A rotor's hub, 36 mm across, passes from a wet bowl to a motor at up to 3,200 rpm. This housing surrounds it. Nitrogen, 15 l/min from an M5 fitting on the right, must flow forward to keep water out, and rearward to carry off bearing dust.

Heights are from the motor plate's front face. The plate has a 95 mm bore, free for 6.5 mm of depth, and four M5 threads evenly spaced on a 115 mm circle, the first 20 degrees above the right. A fixed plate begins at 20 mm; the fitting must pass below it. The hub's disc, 90 mm across, has its rear face at 39.7; from it a ring, 76 to 84 mm across, reaches back 8 mm.

A rubber boot, 95 mm in bore and 1.6 mm thick, with a bead 0.5 mm high round the front of its inner rim, is clamped with its front at 26.35 by an M92 x 1 collar 104 mm across. At 20 to 24.7 mm a fixed ring of 112 mm bore must allow 4 mm of sway. 300 a year.

Gas can guard a fast shaft without rubbing, provided the gap stays small. The housing sits on the motor plate and sways with the hub, so its 36.5 mm bore can leave only 0.25 mm. Bore and 94.94 mm spigot are turned in one chucking to keep them true. PVDF suits the deionised water.

Gas enters a channel 5 mm wide and 3 mm deep round the hub. Forward, it leaves through a groove in which the disc's ring runs with 0.5 mm at its sides and 1 mm at its floor. A 3 mm hole at the bottom drains condensate. Rearward, three slots, 3.2 mm wide and cut 1 mm into the flange, lead the dust outside.

The boot's seat lies 1.6 mm behind a shoulder. The collar stops on the shoulder, so the squeeze does not depend on the fitter. The body is 104 mm across, 4 mm inside the fixed ring. The port is centred 13.5 mm up, between the 7 mm flange and the plate at 20 mm.

The part in FreeCAD (millimetres):

```python
"""Seal housing. Nitrogen enters round the hub, and leaves forward through the labyrinth and rearward, with the bearing's dust, through three vents; z = 0 on the motor plate."""

import math
import FreeCAD as App
import Part
from FreeCAD import Vector

X, Y, Z = Vector(1, 0, 0), Vector(0, 1, 0), Vector(0, 0, 1)


def polar(radius, angle):
    return radius * math.cos(math.radians(angle)), radius * math.sin(math.radians(angle))


def circle_of(count, diameter, start=0):
    return [polar(diameter / 2, start + 360 * k / count) for k in range(count)]


PLATE5 = 4.76
PLATE6 = 6.35
LONG_STUD = 10
PORT_DEPTH = LONG_STUD + 0.5
BOWL_BACK = -246.6
MOUNT_FRONT = BOWL_BACK - PLATE5
MOUNT_REAR = MOUNT_FRONT - PLATE6
DRIVE_FACE = -228
ISOLATOR_H = 20
MOTOR_PLATE_FRONT = MOUNT_REAR - ISOLATOR_H
MOTOR_PILOT = 95
DRIVE_D = 90
DRIVE_T = 10
HUB_D = 36
LABYRINTH_R, LABYRINTH_H, LABYRINTH_GAP = (38, 42), 8, 0.5
HUB_GAP = 0.25
HOUSING_D, HOUSING_FLANGE, HOUSING_SCREWS, HOUSING_PORT = 104, 7, circle_of(4, 115, 20), 13.5
HOUSING_FLANGE_D, HOUSING_SPIGOT_L, VENT_W, VENT_DEPTH, VENT_ANGLES = 130, 4, 3.2, 1, (30, 150, 270)
BOWL_SEAL_T = 1.6
BOWL_SEAL_BORE = 95
SEAL_THREAD = 92
SEAL_COLLAR_L = 6.5


def turned(profile):
    """Revolves a closed profile of (radius, z) about z."""
    points = [Vector(r, 0, z) for r, z in profile]
    face = Part.Face(Part.makePolygon(points + points[:1]))
    return face.revolve(Vector(0, 0, 0), Z, 360)


def groove(radii, heights):
    return turned([(radii[0], heights[0]), (radii[1], heights[0]), (radii[1], heights[1]), (radii[0], heights[1])])


def drill(diameter, point, along, depth):
    return Part.makeCylinder(diameter / 2, depth, Vector(*point), along)


bore, body, spigot, rim, back = HUB_D / 2 + HUB_GAP, HOUSING_D / 2, MOTOR_PILOT / 2 - 0.03, HOUSING_FLANGE_D / 2, -HOUSING_SPIGOT_L
nose, step = DRIVE_FACE - DRIVE_T - 1 - MOTOR_PLATE_FRONT, MOUNT_FRONT - MOTOR_PLATE_FRONT
seat, crest, tip = BOWL_SEAL_BORE / 2, SEAL_THREAD / 2, DRIVE_D / 2

part = turned([(bore, back), (spigot - 0.5, back), (spigot, back + 0.5), (spigot, 0), (rim, 0), (rim, HOUSING_FLANGE), (body, HOUSING_FLANGE),
               (body, step - BOWL_SEAL_T), (seat, step - BOWL_SEAL_T), (seat, step - 0.5), (seat - 0.5, step), (crest, step), (crest, step + SEAL_COLLAR_L - 0.5),
               (tip, step + SEAL_COLLAR_L), (tip, nose - 0.5), (tip - 0.5, nose), (bore, nose)])

cuts = [
    groove((crest - 0.7, crest), (step, step + 1.6)),
    groove((LABYRINTH_R[0] - LABYRINTH_GAP, LABYRINTH_R[1] + LABYRINTH_GAP), (nose - LABYRINTH_H, nose)),
    groove((bore, bore + 3), (HOUSING_PORT - 2.5, HOUSING_PORT + 2.5)),
    drill(11, (body, 0, HOUSING_PORT), -X, 1),
    drill(5, (body - 1, 0, HOUSING_PORT), -X, PORT_DEPTH),
    drill(4.2, (body, 0, HOUSING_PORT), -X, body - bore),
    drill(3, (0, -tip, nose - 4), Y, tip - LABYRINTH_R[1]),  # condensate drain
]
for angle in VENT_ANGLES:
    vent = Part.makeBox(rim + 1, VENT_W, VENT_DEPTH - back, Vector(0, -VENT_W / 2, back))
    cuts.append(vent.rotated(Vector(0, 0, 0), Z, angle))
for x, y in HOUSING_SCREWS:
    cuts.append(drill(5.5, (x, y, 0), Z, HOUSING_FLANGE))

for tool in cuts:
    part = part.cut(tool)

result = part.removeSplitter()
Part.show(result)
```
